This is the rigid internal gear of a 101:1 strain wave reducer, turning with the output at up to 284 N m in grease. Its mate is a fixed steel gear of 200 teeth at 35 HRC, 63.36 mm over the tips when round and pushed out 0.27 mm at two opposite sides, with teeth from -2.5 to 8.5 mm along the axis; zero is the face that meets a bearing ring, whose 69.5 mm seat, 4.5 mm deep, must centre the gear within 0.01 mm of play. A cover lands at 9.5, seals on that face with its own O-ring, in a groove from 67.5 to 70.5 mm across, and centres on the gear's outside with an 85 mm skirt. On a 77 mm circle, sixteen M4 screws at 22.5° steps, M3 cover screws from 56.25° every 90° and 3 mm dowels at 33.75° and 213.75° pass through, while M3 screws from 11.25° every 90° hold the gear itself. Both joints must be grease-tight; plan for 1,500 a year.

For 101:1 with the mate fixed, this gear needs 202 teeth. Ductile iron suits it: the graphite helps hard steel teeth slide without scuffing. Continuously cast hollow bar wastes little metal, and the straight teeth are broached through in one go. Both pilots are then ground true to them.

The 62.98 mm bore gives 0.46 mm of engagement where the mate is pushed out, and 0.08 mm of clearance where it is drawn in. Each gap follows the path of a mating tooth, with a straight flank and a rounded head, plus 0.003 mm of backlash.

The spigot is 4 mm long and carries teeth too, so the whole 11 mm band of the mate is covered. An O-ring groove round it seals the joint to the bearing ring. Four M3 heads sink into counterbores so that the cover lies flat.

The part in CadQuery (millimetres):

```python
"""Circular spline."""

from math import acos, cos, degrees, pi, radians, sin, tan
import cadquery as cq

EDGE = 0.5  # chamfer on outer edges and lead-ins
BREAK = 0.3  # chamfer on thin walls
CENTRING = 0.01  # play of the two pilots, spigot and outside: ground to suit their bores
CLEARANCE = {3: 3.4, 4: 4.5}
COUNTERBORE = {3: (6, 3.3), 4: (8, 4.4)}
MODULE, SHIFT, PRESSURE_ANGLE = 0.3, 4.8, 14.5
THICKENING = 0.15  # the hob's teeth are ground this much thin, so that the teeth of both gears are equally stout
FLEX_TEETH, SPLINE_TEETH = 200, 202
RATIO = SPLINE_TEETH / (SPLINE_TEETH - FLEX_TEETH)  # flexspline fixed, circular spline out
WAVE = 0.9 * MODULE  # the cam's lift; the sleeve's mouth moves by 1.1 modules
ADDENDUM, DEDENDUM = 0.8 * MODULE, 1.25 * MODULE
FLEX_TIP_R, FLEX_ROOT_R = (MODULE * (FLEX_TEETH / 2 + SHIFT) + height for height in (ADDENDUM, -DEDENDUM))
MESH_DEPTH, TIP_CLEARANCE, BACKLASH = 0.46, 0.06, 0.003  # the backlash is just under 20 arcseconds
SPLINE_TIP_R = FLEX_TIP_R + WAVE - MESH_DEPTH
HEAD_TURNS = (54, 61, 68)
OUTPUT_CIRCLE = 77
OUTPUT_SCREW = 4
OUTPUT_STEP = 360 / 16
OUTPUT_ANGLES = [OUTPUT_STEP * k for k in range(16)]
SPLINE_SCREW_ANGLES = [0.5 * OUTPUT_STEP + 90 * k for k in range(4)]
DOWEL_ANGLES = [1.5 * OUTPUT_STEP + 180 * k for k in range(2)]
COVER_SCREW_ANGLES = [2.5 * OUTPUT_STEP + 90 * k for k in range(4)]
KEEP_SCREW = 3
DOWEL_SLIP_D = 3.2
WAVE_BEARING = (45.2, 61.3, 9)
SPLINE_ORING, SPLINE_GROOVE = (68, 1), (1.5, 0.8)
FLEX_L = 32.5
FLEX_BORE = WAVE_BEARING[1]
RIM_T = 3
BAND_W = 11
BALL_Z = FLEX_L - BAND_W / 2  # the balls run under the middle of the teeth
FLARE = WAVE * (FLEX_L - BALL_Z) / (BALL_Z - RIM_T)  # the bent sleeve flares by this from there to its mouth, and the tips taper by as much
SPLINE_D, SPLINE_W, SPIGOT_D, SPIGOT_L, SPIGOT_GROOVE_Z = 85, 9.5, 69.5, 4, -1.75


def polar(r, angle):
    return r * cos(radians(angle)), r * sin(radians(angle))


def on_circle(d, angles):
    return [polar(d / 2, a) for a in angles]


def half_tooth(r):
    """Half the angle of a tooth of the flexspline; so short an involute is straight within 0.007."""
    hob = radians(PRESSURE_ANGLE)
    flank = acos(MODULE * FLEX_TEETH / 2 * cos(hob) / r)
    return degrees((pi / 2 + 2 * SHIFT * tan(hob) + THICKENING / MODULE) / FLEX_TEETH + tan(hob) - hob - tan(flank) + flank)


def tooth_path(r, turn, wave=WAVE):
    """Radius, and angle from the middle of its gap, of the point at r on a flexspline flank, that many degrees from the cam's long axis."""
    neutral, phase = (FLEX_BORE / 2 + FLEX_ROOT_R) / 2, radians(2 * turn)
    lift, slide, lean = wave * cos(phase), -wave / 2 * sin(phase), 1.5 * wave / neutral * sin(phase)
    across = r * radians(half_tooth(r))
    radius = r + lift - lean * across
    return radius, turn / RATIO + degrees((across + slide + lean * (r - neutral) + BACKLASH / 2) / radius)


def spline_flank(turns=HEAD_TURNS):
    """Radius and angle of the root of a flank of the circular spline, and of points on its head; it is straight between the two."""
    return [tooth_path(FLEX_TIP_R - FLARE + TIP_CLEARANCE, 0, WAVE + FLARE), *(tooth_path(FLEX_TIP_R, turn) for turn in turns)]


bore, spigot, outside = 2 * SPLINE_TIP_R, SPIGOT_D - CENTRING, SPLINE_D - CENTRING
near = SPIGOT_GROOVE_Z - SPLINE_GROOVE[0] / 2
top = cq.Workplane("XY", origin=(0, 0, SPLINE_W))

pilot = cq.Workplane("XY").circle(spigot / 2).extrude(-SPIGOT_L).faces("<Z").chamfer(BREAK)
groove = (
    cq.Workplane("XY", origin=(0, 0, near))
    .circle(SPLINE_D / 2)
    .circle(SPLINE_ORING[0] / 2)
    .extrude(SPLINE_GROOVE[0])
)
spline = (
    cq.Workplane("XY")
    .circle(outside / 2)
    .extrude(SPLINE_W)
    .faces(">Z").chamfer(EDGE)
    .faces("<Z").chamfer(BREAK)
    .union(pilot)
    .cut(groove)
    .copyWorkplane(top)
    .hole(bore)
    .edges(cq.selectors.RadiusNthSelector(0))
    .chamfer(BREAK)
)
spline = (
    spline.copyWorkplane(top)
    .pushPoints(on_circle(OUTPUT_CIRCLE, OUTPUT_ANGLES))
    .hole(CLEARANCE[OUTPUT_SCREW])
    .copyWorkplane(top)
    .pushPoints(on_circle(OUTPUT_CIRCLE, SPLINE_SCREW_ANGLES))
    .cboreHole(CLEARANCE[KEEP_SCREW], *COUNTERBORE[KEEP_SCREW])
    .copyWorkplane(top)
    .pushPoints(on_circle(OUTPUT_CIRCLE, COVER_SCREW_ANGLES))
    .hole(CLEARANCE[KEEP_SCREW])
    .copyWorkplane(top)
    .pushPoints(on_circle(OUTPUT_CIRCLE, DOWEL_ANGLES))
    .hole(DOWEL_SLIP_D)
)

left, right = ([polar(r, side * angle) for r, angle in spline_flank()] for side in (-1, 1))
gap = (
    cq.Workplane("XY", origin=(0, 0, -SPIGOT_L))
    .moveTo(*left[3])
    .threePointArc(left[2], left[1])
    .lineTo(*left[0])
    .lineTo(*right[0])
    .lineTo(*right[1])
    .threePointArc(right[2], right[3])
    .close()
    .extrude(SPIGOT_L + SPLINE_W)
    .val()
)
gaps = cq.Workplane("XY").polarArray(0, 0, 360, SPLINE_TEETH).eachpoint(lambda loc: gap.moved(loc))

result = spline.cut(gaps)
```
